- Job: carry the live centre contact of a bulb socket, and keep it clear of the earthed shell and spring.
- Datum: the part's front face, with the bulb locked.
- Shell: bore 15.4 mm. Two dimples, centred level with the datum, leave 14 mm between their tips and reach 1.3 mm behind the datum at the bore's wall. They are staked once the part is in the shell, and must keep it in when the bulb is out. The floor is 8.5 mm behind the datum, with a 1.4 mm corner radius.
- Motion: 2.5 mm forward and 1.3 mm back, sliding freely.
- Spring: 8.5 mm outside, 6.9 mm inside, 7 mm long when fitted, 12 N.
- Contact: a rivet with a 3 mm shank and a 5 mm head in front; its rear end is spread to 4.2 mm.
- Heat from a 23 W bulb.
- 100,000 a year.

Next to a hot bulb and under constant spring force, a thermoplastic could soften and creep. I take compression-moulded phenolic, which does neither at this load.

The part is a cup open to the rear. Its web is 1.5 mm thick, which puts the spring's seat exactly 7 mm from the floor. The spring sits inside the cup and over a hub, 6.4 mm wide at its foot and 2.5 mm high. The rivet passes through a 3.1 mm hole and is spread on top of the hub, so its end lies 1.35 mm inside the spring.

Only a rear rim guides the part: 15.1 mm across, from 3.7 to 6 mm behind the front. Ahead of it the cup is 13.4 to 13.6 mm wide and passes between the dimples. The rim meets them after 2.5 mm of forward travel. To the rear, 1.7 mm is free before the rim touches the floor's radius.

Draft opens the cup to the rear.

The model, in OpenSCAD:

```openscad
// Insulating disc.

$fn = 96;

draft = 1.5;
shank_d = 3;
disc_d = 15.1;
disc_t = 1.5;
crown_d = 13.4;
cup_d = 10;
hub_d = 6.4;
hub_h = 2.5;
// the disc is a cup over the spring, guided by its rim
rim_from = 3.7;
rim_to = 6;

bore_r = shank_d / 2 + 0.05;

function lean(height, angle = draft) = height * tan(angle);

rotate_extrude()
    polygon([
        [bore_r, 0],
        [crown_d / 2, 0],
        [crown_d / 2 + lean(rim_from), rim_from],
        [disc_d / 2, rim_from],
        [disc_d / 2, rim_to],
        [cup_d / 2 + lean(rim_to - disc_t, 3), rim_to],
        [cup_d / 2, disc_t],
        [hub_d / 2, disc_t],
        [hub_d / 2 - 0.3, disc_t + hub_h],
        [bore_r, disc_t + hub_h],
    ]);
```
